Heights are from the top of the floor plate, other sizes from the column's axis.
- Job: hold the foot of a serving robot's column upright, and let it be taken out again.
- Column: aluminium tube, 60 mm outside, 2 mm wall, foot at 152 mm. It has a 4.5 mm hole facing sideways at 200 mm for an M4 screw that fixes its direction.
- Stand: a 3 mm mild steel channel, open to the front. Its inner faces lie 33 mm behind and 33 mm to each side of the axis; it ends at 182 mm.
- Room: up to 56 mm ahead of the axis below 180 mm, but only 46.5 mm below 158.5 mm, where the power supply stands; an earth terminal sits on the column's front above 235 mm.
- Load: 29 N·m of bending from a shove at the head, and 160 N upward when someone lifts the machine by its column.
- Indoors. 3,000 a year.

The sleeve must join a steel stand and still let go of the column, so it is a weldable split clamp. A 3 mm S235 blank is laser-cut and rolled to 60 mm inside, which brings its outside to 66 mm, a fit between the stand's walls. Its lowest 30 mm stand inside the channel and are welded there.

The ears point forward, away from the welds, so they stay free to close. They leave a 4 mm gap and end 48 mm ahead of the axis, short of the 56 mm limit. They reach 1.5 mm over the power supply, so their lower edge is at 162 mm, 3.5 mm above it. Two M5 bolts, at 174 and 218 mm, draw them together.

The sleeve runs from 152 to 230 mm. Over 78 mm of grip, 29 N·m becomes a couple of about 29 / 0.052 = 560 N, which two M5 bolts hold easily. A tapped M4 hole at 200 mm takes the screw that fixes the column's direction.

The model, in CadQuery:

```python
"""Mast sleeve."""

import math
import cadquery as cq

CLEAR = {2.2: 2.5, 2.9: 3.2, 3: 3.4, 3.5: 4, 4: 4.5, 5: 5.5, 6: 6.6}
STAND_T = 3
SLEEVE_Z, SLEEVE_GAP, SLEEVE_EAR, SLEEVE_KNEE = (152, 230), 4, (48, 162), 18  # the ears' tip and lower edge; the angle at which the round ends
SLEEVE_BOLTS = [(41, 174), (41, 218)]
COLUMN_SCREW_Z = 200
COLUMN_D = 60


def polar(radius, *angles):
    return [(radius * math.cos(math.radians(a)), radius * math.sin(math.radians(a))) for a in angles]


def level(z):
    return cq.Workplane("XY", origin=(0, 0, z))


def side(y):
    """x and z as seen from the near side; lengths run toward -y."""
    return cq.Workplane("XZ", origin=(0, y, 0))


def keyhole(radius, y, bend, end):
    """A round that runs out along its tangents into a straight neck of half width y."""
    (foot, top), knee = SLEEVE_Z, math.radians(SLEEVE_KNEE)
    x, (left, right) = (radius - y * math.sin(knee)) / math.cos(knee), polar(radius, SLEEVE_KNEE, -SLEEVE_KNEE)
    return (
        level(foot)
        .moveTo(*left)
        .threePointArc((-radius, 0), right)
        .lineTo(x, -y)
        .lineTo(end, -y)
        .lineTo(end, y)
        .lineTo(x, y)
        .close()
        .extrude(top - foot)
        .edges("|Z")
        .filter(lambda e: abs(e.Center().x - x) < 0.01)
        .fillet(bend)
    )


def sleeve_blank():
    foot, (tip, ear_foot), r, half = SLEEVE_Z[0], SLEEVE_EAR, COLUMN_D / 2, SLEEVE_GAP / 2
    # rolled; two bolts through its ears draw it tight on the column
    sleeve = keyhole(r + STAND_T, half + STAND_T, STAND_T, tip).cut(keyhole(r, half, 2 * STAND_T, tip + 1))
    below_ears = (
        level(foot)
        .polyline([(0, 0), *polar(2 * tip, -SLEEVE_KNEE, SLEEVE_KNEE)])
        .close()
        .extrude(ear_foot - foot)
    )
    return sleeve.cut(below_ears)


bolt_holes = side(10).pushPoints(SLEEVE_BOLTS).circle(CLEAR[5] / 2).extrude(20)
screw_hole = side(COLUMN_D / 2 + STAND_T).center(0, COLUMN_SCREW_Z).circle(4 / 2).extrude(2 * STAND_T)

result = sleeve_blank().cut(bolt_holes).cut(screw_hole)
```
